A 2 W strip of cyan LEDs signals from each front corner of a mobile robot, and needs a window that spreads its light and keeps water out. The window fills an opening in a 3 mm plastic wall: 132.6 × 15.6 mm seen from the front, with 4.3 mm corners, centred 156 mm from the robot's middle. In plan the wall's outside is straight to 100 mm from the middle, then bends back through 24 degrees at 80 mm radius and 18 degrees at 330 mm, and tightens again to 80 mm. The wall leans back by 1.2 degrees. The plan is its outline at the seam along its lower edge, 32.5 mm below the window's middle; at the window the wall lies 0.7 mm further in. The flexible strip sticks to the window's rear. Left and right are mirror images, and 300 windows are needed a year.

The window must follow a wall of several radii, which a flat strip wouldn't do without gaps. Printing it in translucent resin gives the curve directly, and the material spreads the light.

The visible face is 132 × 15 mm, 0.3 mm smaller than the opening all round, and it stands slightly proud of the wall. Behind it, a flange 2.5 mm thick reaches 4 mm past the face on every side. It stops the window from being pushed out and gives the adhesive a closed ring to seal on.

The rear runs parallel to the front, so the LED strip lies flat along it and its distance to the face stays the same.

I leave out the wall's lean: over the flange's height of 23 mm it comes to 0.5 mm. The gap between flange and wall so grows from 0.1 mm at the top to 0.6 mm at the bottom, which the adhesive takes up. That keeps top and bottom alike, so one shape, turned over, serves both sides.

CAD program (build123d, mm):

```python
"""Light diffuser."""

import functools
import math
from build123d import *

NOSE_Y, REAR_Y = -335, 200
NOSE_FLAT = 100  # half width of the flat nose
PLAN_ARCS = ((80, 24), (330, 18), (80, 46), (2000, 10))  # radius and turn of each arc from the nose to the rear
REAR_R = 40
ARCH_X = 297
LIGHT_X = 156
LIGHT_W = 132
LIGHT_H = 15
LIGHT_R = 4
LIGHT_FACE, LIGHT_FLANGE, LIGHT_BACK = 0.2, 4, 6.5  # insets from the plan
BAND_END_Y = -240  # strips along the nose end here


def sin(degrees):
    return math.sin(math.radians(degrees))


def cos(degrees):
    return math.cos(math.radians(degrees))


@functools.cache
def plan(inset):
    """The body's outline at the seam, drawn in by inset."""
    with BuildSketch() as outline:
        with BuildLine():
            edge = Line((0, NOSE_Y + inset), (NOSE_FLAT, NOSE_Y + inset))
            for radius, turn in PLAN_ARCS:
                edge = JernArc(edge @ 1, edge % 1, radius - inset, turn)
            heading = sum(turn for _, turn in PLAN_ARCS)
            run = (REAR_Y - inset - (edge @ 1).Y - (REAR_R - inset) * (1 + cos(heading))) / sin(heading)
            edge = Line(edge @ 1, edge @ 1 + (edge % 1) * run)
            edge = JernArc(edge @ 1, edge % 1, REAR_R - inset, 180 - heading)
            Line(edge @ 1, (0, REAR_Y - inset))
            mirror(about=Plane.YZ)
        make_face()
    return outline.sketch


def band(outer, inner, x0, x1):
    """A strip along the left of the nose, between two insets."""
    with BuildSketch() as strip:
        add(plan(outer))
        add(plan(inner), mode=Mode.SUBTRACT)
        with Locations((x0, BAND_END_Y)):
            Rectangle(x1 - x0, 200, align=(Align.MIN, Align.MAX), mode=Mode.INTERSECT)
    return strip.sketch


def light_outline(margin):
    with BuildSketch(Plane.XZ.offset(-NOSE_Y)) as outline:
        with Locations((LIGHT_X, 0)):
            RectangleRounded(LIGHT_W + 2 * margin, LIGHT_H + 2 * margin, LIGHT_R + margin)
    return outline.sketch


with BuildPart() as diffuser:
    extrude(band(LIGHT_FLANGE, LIGHT_BACK, 0, ARCH_X), amount=LIGHT_H, both=True)
    extrude(light_outline(4), amount=-100, mode=Mode.INTERSECT)
    with BuildPart():
        extrude(band(LIGHT_FACE, LIGHT_FLANGE, 0, ARCH_X), amount=LIGHT_H, both=True)
        extrude(light_outline(0), amount=-100, mode=Mode.INTERSECT)

result = diffuser.part
```
